Design the floor that a drone's 1.6 kg battery rests on, over a foam pad 36 mm wide, 110 mm long and 2 mm thick along its middle, and is strapped to. Measured from the nose, it fits between side plates whose inner faces lie 39.5 mm from the mid-plane, behind a frame face at 164 mm and on a cross beam from 185 to 199 mm; the belly closes in behind 262 mm, to about 37 mm from the mid-plane at 292. Two straps, 20 mm wide and 2 mm thick, pass down through it 23 mm to each side, at 213 and 270 mm. At full thrust the aircraft pulls 2 g, so the pack presses with 31 N. One per aircraft, 100 a year.

This is a flat plate held on its edges, so it is routed from 2 mm phenolic laminate, which is stiff, light and takes glue.

It fills the 79 mm between the side plates and tapers behind 262 mm to follow the belly. Four 25 x 5 mm slots let the straps through with room to thread them.

Windows along the middle save mass: one of 36 x 12 mm in front and three of 28 x 23. Along the midline they leave about 47 mm of the plate's 128 mm length. With 31 N spread over the pad's 36 mm in the middle of the 79 mm span, the moment is 31 / 4 x (79 - 36 / 2) = 473 N mm, and the stress about 15 MPa. That leaves ample margin. The windows' corners are rounded by 5 and 8 mm.

The part in CadQuery (millimetres):

```python
"""Battery tray. Bonded under the pack, between the longerons and to the belly; the straps pass through its slots."""

import math
import cadquery as cq

LEFT, RIGHT = 1, -1
BOND = 0.15
BODY_LENGTH = 664
SHELL_WALL = 1.4
LINING = -SHELL_WALL - BOND  # where frames and blocks meet the shell
DRAFT = 1.5
HULL = (  # y, half width, height, depth, fullness
    (0, 0, 0, 0, 2.1), (10, 13, 13, 16, 2.1), (40, 28, 29, 30, 2.2), (90, 43, 50, 44, 2.35), (150, 54, 68, 54, 2.45),
    (210, 58, 73, 53, 2.45), (270, 56, 68, 46, 2.5), (330, 49, 55, 38, 2.5), (365, 43, 46, 33, 2.45), (400, 37, 41, 28, 2.4),
    (450, 29, 36, 22, 2.3), (520, 21, 29, 19, 2.2), (590, 18, 22, 18, 2.1), (BODY_LENGTH, 17.3, 17.3, 17.3, 2))
PLATE = 2
LONGERON_X = 40.5
BATTERY = (68, 150, 76)
BATTERY_AT = (0, 246.5, 8.5)
BATTERY_PAD = (36, 110, 2)
TRAY_Y, TRAY_TAPER, TRAY_WINDOWS = (164, 292), 262, [(0, 175, 36, 12, 5), *[(0, y, 28, 23, 8) for y in (212, 242, 272)]]
TRAY_Z = BATTERY_AT[2] - BATTERY[2] / 2 - BATTERY_PAD[2] - PLATE
STRAP_Y = (213, 270)
STRAP_X = 23
STRAP_SLOT = (5, 25)


def faired(rows, s, stretch=float):
    """The row at s, on curves that pass through the given rows and never overshoot them."""
    keys = [stretch(r[0]) for r in rows]
    k = min(max(sum(key <= stretch(s) for key in keys) - 1, 0), len(rows) - 2)
    h = keys[k + 1] - keys[k]
    t, out = (stretch(s) - keys[k]) / h, []
    for c in range(1, len(rows[0])):
        before, rate, after = [(rows[i + 1][c] - rows[i][c]) / (keys[i + 1] - keys[i]) for i in (max(k - 1, 0), k, min(k + 1, len(rows) - 2))]
        p, q = [2 * a * rate / (a + rate) if a * rate > 0 else 0 for a in (before, after)]
        if 0 <= t <= 1:
            out.append((1 + 2 * t) * (1 - t) ** 2 * rows[k][c] + t * (1 - t) ** 2 * h * p + t * t * (3 - 2 * t) * rows[k + 1][c] + t * t * (t - 1) * h * q)
        else:
            out.append(rows[k][c] + rate * h * t)
    return out


def solve(f, low, high):
    """Where the rising function f passes zero."""
    for _ in range(16):
        low, high = ((low + high) / 2, high) if f((low + high) / 2) < 0 else (low, (low + high) / 2)
    return low


def rounded(angle, fullness):
    """A point of the unit section: fullness 2 is a circle, more is squarer."""
    c, s = math.cos(angle), math.sin(angle)
    r = (abs(c) ** fullness + abs(s) ** fullness) ** (-1 / fullness)
    return r * c, r * s


def hull_skin(y, angle):
    """The body's outer face at y, in the direction angle from +x."""
    half, height, depth, fullness = faired(HULL, y, math.sqrt)
    c, s = rounded(angle, fullness)
    z = s * (height if s > 0 else depth)
    lean = math.tan(math.radians(DRAFT)) * abs(z)
    return cq.Vector(c * (half - lean), y + lean * max(0, 1 - y / HULL[2][0]) ** 2, z)


def hull_normal(y, angle, d=0.001):
    return (hull_skin(y * (1 + d), angle) - hull_skin(y * (1 - d), angle)).cross(hull_skin(y, angle + d) - hull_skin(y, angle - d)).normalized()


def hull_clearance(x, y, z):
    """How far a point lies outside the body."""
    half, height, depth, _ = faired(HULL, y, math.sqrt)
    angle = math.atan2(z / (height if z > 0 else depth), x / half)
    return (cq.Vector(x, y, z) - hull_skin(y, angle)).dot(hull_normal(y, angle))


def hull_width(y, z, offset=0.0):
    return solve(lambda x: hull_clearance(x, y, z) - offset, 0, 60)


def windows(rows):
    """Rounded openings from rows of middle, size and corner radius."""
    openings = cq.Workplane("XY")
    for u, v, wide, high, radius in rows:
        openings.add(
            cq.Workplane("XY", origin=(u, v, 0))
            .box(wide, high, PLATE, centered=(True, True, False))
            .edges("|Z").fillet(radius)
        )
    return openings


(front, rear), inner = TRAY_Y, LONGERON_X - PLATE / 2
half = [(inner, front), (inner, TRAY_TAPER), (hull_width(rear, TRAY_Z, LINING), rear)]
tray = (
    cq.Workplane("XY")
    .polyline([*half, *[(-x, y) for x, y in half[::-1]]]).close()
    .extrude(PLATE)
    .cut(windows(TRAY_WINDOWS))
    .pushPoints([(hand * STRAP_X, y) for hand in (LEFT, RIGHT) for y in STRAP_Y])
    .slot2D(*STRAP_SLOT[::-1], angle=90)
    .cutBlind(PLATE)
)

result = tray
```
